- Sits under the head of a wall screw and lets a fitter shift a small wall plate by at least 1 mm, to make up for a badly drilled hole.
- Seat in the plate: 15.8 mm across and 6 mm deep. Its floor is 2.5 mm thick, with a 10.2 mm bore through to the wall.
- Screw: 4.5 mm shank; pan head 9 mm across and 3.2 mm high. The head must end up below the seat's rim.
- Adjustment is done with a small flat screwdriver while the screw is in place but slack. Tightening must then hold the setting for years.
- Through it the screw holds the plate against about 280 N, and 670 N for a moment.
- Damp, out of sight; two per product, 30,000 a year.

The setting must stay clamped for years, and a plastic bush would creep under the screw head. I die cast it in zinc, tumbled and passivated, with the die parted under the flange and no undercut.

The 4.8 mm hole is 1.25 mm off centre, which gives the 1 mm shift with some to spare. A 10 mm spigot turns in the plate's bore. It is 2 mm long in a 2.5 mm floor, so it never touches the wall and the screw clamps the plate itself. Above its rounded end, the spigot keeps at least 1.2 mm beside the hole.

The flange is 15 mm across and 4 mm high, recessed to a 2 mm floor. The head stands on that floor and ends 5.2 mm above the seat's, below the rim. A slot for the screwdriver, 4 × 1.5 mm, lies 4.5 mm from the centre on the side away from the hole. There it clears the head's edge by 0.5 mm, so the bush can be turned with the screw in.

CAD program (OpenSCAD, mm):

```openscad
// Eccentric bush. Along z, with the flange's bearing face on z = 0 and the hole toward +y

$fn = 96;

CORE_DRAFT = 2;
SHALLOW_DRAFT = 4;
FLOOR_R = 0.4;
BUSH_D = 15;
BUSH_H = 4;
BUSH_FLOOR = 2;
BUSH_RIM = 1;
SPIGOT_D = 10;
SPIGOT_L = 2;
BUSH_HOLE = 4.8;
ECCENTRIC = 1.25;
SLOT_L = 4;
SLOT_W = 1.5;
SLOT_DEPTH = 1;
SLOT_AT = 4.5;
eps = 0.01;

// Drafted plug of radius r at z = 0, down to z = -h, with its lower edge rounded.
// It runs on above z = 0 by eps.
module plug(r, h, draft) {
    arc_x = r - (h - FLOOR_R) * tan(draft) - FLOOR_R / cos(draft);
    steps = $fn / 4;
    rotate_extrude()
        polygon(concat(
            [[0, eps], [0, -h]],
            [for (i = [0:steps])
                let (a = -90 + (90 - draft) * i / steps)
                [arc_x + FLOOR_R * cos(a), -h + FLOOR_R + FLOOR_R * sin(a)]],
            [[r + eps * tan(draft), eps]]
        ));
}

// Flange and spigot
module flange() {
    cylinder(h = BUSH_H, r1 = BUSH_D / 2, r2 = BUSH_D / 2 - BUSH_H * tan(CORE_DRAFT));
}

module spigot() {
    plug(SPIGOT_D / 2, SPIGOT_L, CORE_DRAFT);
}

// Recess for the screw's head
module recess() {
    translate([0, 0, BUSH_H])
        plug(BUSH_D / 2 - BUSH_RIM, BUSH_H - BUSH_FLOOR, SHALLOW_DRAFT);
}

// Off-centre hole, and the slot by which the bush is turned
module hole() {
    translate([0, ECCENTRIC, -SPIGOT_L - eps])
        cylinder(
            h = SPIGOT_L + BUSH_FLOOR + 2 * eps,
            r1 = BUSH_HOLE / 2 - eps * tan(SHALLOW_DRAFT),
            r2 = BUSH_HOLE / 2 + (SPIGOT_L + BUSH_FLOOR + eps) * tan(SHALLOW_DRAFT)
        );
}

module slot() {
    translate([0, -SLOT_AT, BUSH_FLOOR - SLOT_DEPTH])
        hull()
            for (side = [-1, 1])
                translate([side * (SLOT_L - SLOT_W) / 2, 0, 0])
                    cylinder(
                        h = SLOT_DEPTH + eps,
                        r1 = SLOT_W / 2 - SLOT_DEPTH * tan(SHALLOW_DRAFT),
                        r2 = SLOT_W / 2 + eps * tan(SHALLOW_DRAFT)
                    );
}

difference() {
    union() {
        flange();
        spigot();
    }
    recess();
    hole();
    slot();
}
```
